Covers and an inner baffle on an acrylic glove box stand off from its walls. This part is the spacer between.
- It holds the seat of a cover or baffle 83 mm from a flat acrylic wall. The wall must not be drilled, as some of them seal the chamber.
- What it carries is 3 to 10 mm thick, has 5.5 mm holes and must come off for service. The M5 screws reach up to 13 mm beyond it.
- Worst load: two spacers carry a shelf that weighs 70 N with its goods, centred 209 mm from the wall. With two more they also carry a 32 N baffle, centred 80 mm from it.
- The edge of a plate passes 10 mm from the axis of some spacers.
- Conditions are 37 °C and damp inside the chamber, room air outside.
- Twelve per workstation, so 1,200 a year.

Since the wall can't be drilled, the spacer is cemented to it by one flat end and takes a screw in the other. That makes it a plain length of ABS rod, which can be cemented to acrylic, sawn to 83 mm. Only the free end is drilled and tapped.

The diameter is 18 mm, which keeps 1 mm from the plate beside it. The foot bears the most. If two spacers carry the whole shelf, each sees 35 N x 209 mm + 8 N x 80 mm = 8.0 N·m. With a modulus of 573 mm³ that is 14 MPa, about a third of what ABS bears. The cemented joint, with 254 mm² of area, is the part to be load-tested.

The M5 thread is 15 mm deep, so the longest reach of 13 mm doesn't bottom. Around it remain 6.5 mm of plastic. All twelve are the same, inside the chamber and out.

CAD program (CadQuery, mm):

```python
"""Pillar."""

import cadquery as cq

WALL = 3
CHEEK_D = 86
PILLAR_D, PILLAR_L = 18, CHEEK_D - WALL
PITCH = {3: 0.5, 4: 0.7, 5: 0.8, 6: 1, 10: 1.5}


def tap(body, size, depth):
    """A blind thread, and the tap drill's hole beyond it."""
    return (
        body.faces(">Z").workplane().hole(size, depth)
        .faces(">Z").workplane().hole(size - PITCH[size], depth + 2.5 * PITCH[size])
    )


pillar = cq.Workplane("XY").circle(PILLAR_D / 2).extrude(PILLAR_L)

result = tap(pillar, 5, 15)
```
